Between the gearmotor and the lead screw of a small actuator, one piece must pass on up to 25 mN m while sending 200 N of thrust, either way, into a 5 x 11 x 5 mm ball bearing and none into the gearbox. From the bearing's rear face, the gearbox ends 0.7 mm behind, and its 3 mm shaft, with a flat 1 mm from the axis, reaches 4.6 mm ahead. The screw's 3.05 mm tail, flatted the same way, ends at 5.2 mm, its 4.6 mm shoulder rests at 9.5 mm, and a 1 x 6 mm spring pin crosses it at 7.5 mm; the bearing's inner ring is 6.9 mm across, the passage ahead of it 6.8 mm, and 20,000 are needed each year.

Thrust has to enter the inner ring from both sides, so the piece passes through the bearing. A 6.2 mm head in front takes the push. At the rear, a thin rim is rolled out to 6 mm after the bearing is on, and takes the pull: 200 N over a sheared ring of 5 mm diameter and 0.4 mm thickness is about 32 MPa. The rim takes only 0.4 of the 0.7 mm before the gearbox.

Brass C260 is ductile enough for the rim to be rolled without cracking. One D-shaped bore, 3.1 mm with its flat at 1.05 mm, is broached right through. It drives from the motor shaft, which can slide in it and so carries no thrust, and it turns the screw's tail. The shared flat also lines up the 1 mm cross hole. The head is just wide enough to cover the 6 mm pin.

CAD program (CadQuery, mm):

```python
"""Coupling."""

import cadquery as cq
import math

LEAD_IN = 0.3
SMALL_LEAD_IN = 0.15
BEARING_X = 36.7
BEARING_BORE = 5
BEARING_W = 5
HEAD_D, HEAD_L, RIM_D, RIM_BORE, RIM_H = 6.2, 4.5, 6, 4, 0.4  # coupling
KEY_D = 3.1
KEY_FLAT = 1.05
CROSS_PIN_D = 1
BEARING_PRESS = 0.005
COUPLING_END_X = BEARING_X + BEARING_W + HEAD_L
CROSS_PIN_X = COUPLING_END_X - 2


def turned(*points):
    """A round piece, from the (diameter, z) points of its half section."""
    section = cq.Workplane("XZ").polyline([(d / 2, z) for d, z in points]).close()
    return section.revolve(360, (0, 0, 0), (0, 1, 0))


def keyed(diameter, flat):
    """A round section with a flat on top."""
    half = math.sqrt((diameter / 2) ** 2 - flat ** 2)
    return (
        cq.Workplane("XY")
        .moveTo(-half, flat)
        .threePointArc((0, -diameter / 2), (half, flat))
        .close()
    )


rolled = True

seat, end, mouth = BEARING_BORE + BEARING_PRESS, BEARING_W + HEAD_L, KEY_D + 2 * SMALL_LEAD_IN
tail = RIM_H * (RIM_D ** 2 - RIM_BORE ** 2) / (seat ** 2 - RIM_BORE ** 2)
# The rim is rolled over the bearing's inner ring
rim = [(RIM_BORE, -RIM_H), (RIM_D, -RIM_H), (RIM_D, 0), (seat, 0)] if rolled else [(RIM_BORE, -tail), (seat, -tail)]

coupling = turned(
    (0, 0),
    (RIM_BORE, 0),
    *rim,
    (seat, BEARING_W),
    (HEAD_D, BEARING_W),
    (HEAD_D, end - LEAD_IN),
    (HEAD_D - 2 * LEAD_IN, end),
    (mouth, end),
    (0, end - mouth / 2),
)
coupling = coupling.cut(keyed(KEY_D, KEY_FLAT).extrude(end))

cross_pin = (
    cq.Workplane("XZ")
    .center(0, CROSS_PIN_X - BEARING_X)
    .circle(CROSS_PIN_D / 2)
    .extrude(HEAD_D, both=True)
)
coupling = coupling.cut(cross_pin)

result = coupling
```
